Each of a drone's six arms folds 85° down in a seat fixed to the body's frame; 360,000 seats a year. Measure r from the aircraft's centre and z from the frame's top face.

**Frame:** 2 mm plate ending at r = 80.4, with a 6.4 mm slot along the arm from r = 55. Two 2.2 mm screws at r = 71.5, 8.2 mm to each side.

**Arm:** turns on a 3 x 26 mm pin, knurled at one end, at r = 87.5, z = −11.5. It is 20.4 mm wide at the pin, and its flat heel stands at r = 83 when open. Its axis rises 15° from r = 95, z = 0. A sprung hook, 8 mm wide, has its outward face 6.2 mm inboard along that axis and reaches 11.2 mm above it.

**Shell:** its wall begins 3.1 mm inboard on the same axis.

**Cables:** five wires pass at z = −7 in a 6 x 6.5 mm grommet.

**Loads:** thrust turns the arm up with 1.2 N m. A hard landing turns it down with 0.7 N m.

The seat is a fork round the arm with an ear on the frame. Glass-filled nylon holds a pressed pin and can be moulded whole: a core forms the fork and two pins form the bores. These are 2.97 mm, so the 3 mm pin goes in tight, and its knurled end keeps it there when the nylon creeps.

Thrust drives the heel into the back wall, which is about 2.5 mm thick and joins both flanks. The hook therefore works only when the arm hangs or lands. It catches behind a bar of 2.8 x 2.8 mm. At 0.7 N m and a 20 mm lever the bar sees 35 N, about 11 MPa over its 9.1 mm span.

The ear is 3 mm thick and starts at r = 63, which gives the screws a lever of 8.5 mm against thrust. Four gussets stiffen it, one on each side of each screw. Two keys drop 1.6 mm into the frame's slot with 0.05 mm of play, so the slot sets the arm's direction and not the screw holes. The cable way is open below.

CAD program (CadQuery, mm):

```python
"""Hinge seat."""

import math
import cadquery as cq

SIDES = (1, -1)
DRAFT, LEAD_IN = 1, 0.3
SCREW_CLEAR = 2.6
PIN_TIGHT = 2.97
FRAME_T = 2
ARM_R = 95
ARM_RISE = 15
RISE_COS, RISE_SIN = math.cos(math.radians(ARM_RISE)), math.sin(math.radians(ARM_RISE))
ARM = cq.Plane(origin=(ARM_R, 0, 0), xDir=(RISE_COS, 0, RISE_SIN), normal=(-RISE_SIN, 0, RISE_COS))
PIVOT_R, PIVOT_Z, HEEL_R, HEEL_DRAFT = 87.5, -11.5, 83, 0.5
SEAT_R, SEAT_HALF, SEAT_Z, SEAT_GAP, SEAT_FRONT, SEAT_TOP = (80.5, 91.5), 13, -16, 10.15, -3.4, 12.3
EAR_R, EAR_T, EAR_SCREW, CABLE_WAY = 63, 3, (71.5, 8.2), 6.4
CATCH_S = -6.2
CATCH_H = 9.5
HOOK_HALF = 4


def tan(degrees):
    return math.tan(math.radians(degrees))


def block(xs, ys, z0, z1, draft=DRAFT):
    """A pad or pocket over xs and ys at z0, that narrows toward z1."""
    x, y = abs(xs[1] - xs[0]), abs(ys[1] - ys[0])
    less = abs(z1 - z0) * tan(draft)
    return (
        cq.Workplane("XY", origin=(sum(xs) / 2, sum(ys) / 2, z0))
        .rect(x, y)
        .workplane(offset=z1 - z0)
        .rect(x - 2 * less, y - 2 * less)
        .loft(ruled=True)
    )


def arm_space(s=50, h=50):
    """The space behind s along the arm and below the height h, in the body's frame."""
    return cq.Workplane(ARM).workplane(offset=h - 100).center(s - 100, 0).box(200, 200, 200)


def heel(z):
    return HEEL_R + z * tan(HEEL_DRAFT)


def seat_room():
    """The fork's inside: room for the root, the hook's window and the cable's way."""
    root = block((heel(-20), 100), (-SEAT_GAP - 0.26, SEAT_GAP + 0.26), -20, 14, HEEL_DRAFT)
    window = block((heel(-20), 100), (-HOOK_HALF - 0.8, HOOK_HALF + 0.8), -20, 14, HEEL_DRAFT)
    cable = block((SEAT_R[0] - 2, HEEL_R + 1), (-CABLE_WAY / 2 - 0.3, CABLE_WAY / 2 + 0.3), -20, -1)
    return (
        root.intersect(arm_space(h=CATCH_H))
        .union(window.intersect(arm_space(s=CATCH_S)))
        .union(cable)
    )


def hinge_bore(side):
    """One of the two bores for the hinge pin, with a lead-in on the seat's flank."""
    bore, flank = PIN_TIGHT / 2, SEAT_HALF + PIVOT_Z * tan(DRAFT)
    profile = [
        (0, SEAT_GAP - 1),
        (bore, SEAT_GAP - 1),
        (bore, flank - LEAD_IN),
        (bore + 2 * LEAD_IN, flank + LEAD_IN),
        (bore + 2 * LEAD_IN, 40),
        (0, 40),
    ]
    return (
        cq.Workplane("XY", origin=(PIVOT_R, 0, PIVOT_Z))
        .polyline([(r, side * y) for r, y in profile])
        .close()
        .revolve(360, (0, 0, 0), (0, 1, 0))
    )


seat = (
    block(SEAT_R, (-SEAT_HALF, SEAT_HALF), 0, 14)
    .union(block(SEAT_R, (-SEAT_HALF, SEAT_HALF), 0, SEAT_Z))
    .intersect(arm_space(s=SEAT_FRONT, h=SEAT_TOP))
)

# The ear that is screwed to the frame, with a gusset on both sides of each screw
seat = seat.union(block((EAR_R, SEAT_R[0] + 1), (-SEAT_HALF + 0.2, SEAT_HALF - 0.2), 0, EAR_T))
under_slope = (
    cq.Workplane(cq.Plane(origin=(EAR_R + 1, 0, EAR_T + 0.3), xDir=(1, 0, 0.55), normal=(-0.55, 0, 1)))
    .rect(100, 100)
    .extrude(-50)
)
for s in SIDES:
    for y in (3.9, 10.8):
        gusset = block((EAR_R + 1, SEAT_R[0] + 1), (s * y, s * (y + 1.7)), 1, 7.5)
        seat = seat.union(gusset.intersect(under_slope))

# Two keys under it lie in the frame's slot
for s in SIDES:
    key_ys = (s * (CABLE_WAY / 2 - 1.3), s * (CABLE_WAY / 2 - 0.05))
    seat = seat.union(block((EAR_R + 2, SEAT_R[0] - 2.5), key_ys, 0, 0.4 - FRAME_T, 3))

screw_holes = (
    cq.Workplane("XY", origin=(0, 0, -1))
    .pushPoints([(EAR_SCREW[0], s * EAR_SCREW[1]) for s in SIDES])
    .circle(SCREW_CLEAR / 2)
    .extrude(5)
)
seat = seat.cut(seat_room()).cut(screw_holes)
for s in SIDES:
    seat = seat.cut(hinge_bore(s))

result = seat
```
